We need the first gear on a small toy motor. The motor's knurled 2 mm shaft stands 8 mm out of its face, past a boss 6 mm across and 1.6 mm high. The pinion drives a nylon face gear at a quarter of the motor's speed.

That gear has 32 teeth of module 0.5 and 20° pressure angle. Its axis crosses the shaft's line 12 mm from the motor face. Its teeth lie 3.1 to 4.2 mm from the motor face; their tips are 1.75 mm and their roots 2.875 mm from the shaft's axis.

The motor runs at up to 6,500 rpm and gives 1.3 mN m at stall. The gears are greased once and run indoors. The pinion is fitted with a hand press, with no gauge. Quantity: 200,000 a year.

A quarter of 32 gives eight teeth. So few would be undercut, so I shift the profile outward by half a module. The tip is then 2.65 mm from the axis, 0.22 mm short of the face gear's roots, and the root at 1.625 mm clears its tips by 0.12 mm.

Acetal runs well against nylon and moulds cleanly at this size. The stall load is only 1.3 / 2 = 0.65 N on a tooth. The bore is 1.96 mm for a press fit on the knurl, with a lead-in at both ends so that it can go on either way round. At 5.4 mm long, the pinion is pressed flush with the shaft's end. That needs no gauge, covers the whole mesh and leaves 1 mm to the motor's boss.

The part in build123d (millimetres):

```python
"""Motor pinion. z = 0 is its end toward the motor, 2.6 mm from the motor's face."""

import math
from build123d import *

CUT = Mode.SUBTRACT
MODULE, SHIFT, BACKLASH, SHAFT = 0.5, 0.35, 0.06, 2
PINION = 10
FAST_PINION, FAST_SHIFT = 8, 0.5  # this pinion's teeth, and its profile shift in modules
PINION_L = 5.4
TIGHT = 0.04


def tan(degrees):
    return math.tan(math.radians(degrees))


def involute(angle):
    return math.tan(angle) - angle


def tooth_angle(teeth, module, shift, r):
    """Half the angle that a tooth takes up at radius r; pressure angle 20."""
    base = module * teeth / 2 * math.cos(math.radians(20))
    thick = module * (math.pi / 2 + 2 * shift * tan(20) - 2 * BACKLASH)
    return thick / (module * teeth) + involute(math.radians(20)) - involute(math.acos(min(base / r, 1)))


def gear(teeth, module=MODULE, shift=None, phase=None, inset=0.0):
    """An involute gear's face, thinned by inset. A pinion has a tooth on the y axis, a wheel a gap."""
    shift = (SHIFT if teeth == PINION else -SHIFT) if shift is None else shift
    phase = (90 if teeth <= PINION else 90 + 180 / teeth) if phase is None else phase
    pitch = module * teeth / 2
    root, tip = pitch + module * (shift - 1.25) - inset, pitch + module * (shift + (0.8 if teeth <= PINION else 1)) - inset
    start = max(root, pitch * math.cos(math.radians(20)))
    radii = (start, 0.55 * start + 0.45 * tip, tip)

    def spot(k, way, r):
        angle = math.radians(phase + 360 * k / teeth) + way * (tooth_angle(teeth, module, shift, r) - 1.3 * inset / r)
        return Vector(r * math.cos(angle), r * math.sin(angle))

    edges = []
    for k in range(teeth):
        edges += [Edge.make_three_point_arc(*(spot(k, way, r) for r in radii)) for way in (-1, 1)]
        edges.append(Edge.make_line(spot(k, -1, tip), spot(k, 1, tip)))
        gap = [spot(k, 1, root), spot(k + 1, -1, root)]
        if start > root + 0.05:
            gap = [spot(k, 1, start), *gap, spot(k + 1, -1, start)]
        else:
            gap = [spot(k, 1, start), spot(k + 1, -1, start)]
        edges += [Edge.make_line(a, b) for a, b in zip(gap, gap[1:])]
    face = Face(Wire(edges))
    return face if face.normal_at().Z > 0 else -face


def spun(profile):
    """A round body about z from its profile (r, z)."""
    with BuildPart() as shape:
        with BuildSketch(Plane.XZ):
            with BuildLine():
                Polyline(*profile, close=True)
            make_face()
        revolve(axis=Axis.Z)
    return shape.solid()


def bore(d, z0, z1):
    """A shaft's hole, with a lead-in at both ends."""
    return spun([(0, z0), (d / 2 + 0.2, z0), (d / 2, z0 + 0.3), (d / 2, z1 - 0.3), (d / 2 + 0.2, z1), (0, z1)])


teeth = FAST_PINION
shift = FAST_SHIFT

with BuildPart() as pinion:
    with BuildSketch():
        add(gear(teeth, shift=shift))
    extrude(amount=PINION_L)
    add(bore(SHAFT - TIGHT, 0, PINION_L), mode=CUT)

result = pinion.part
```
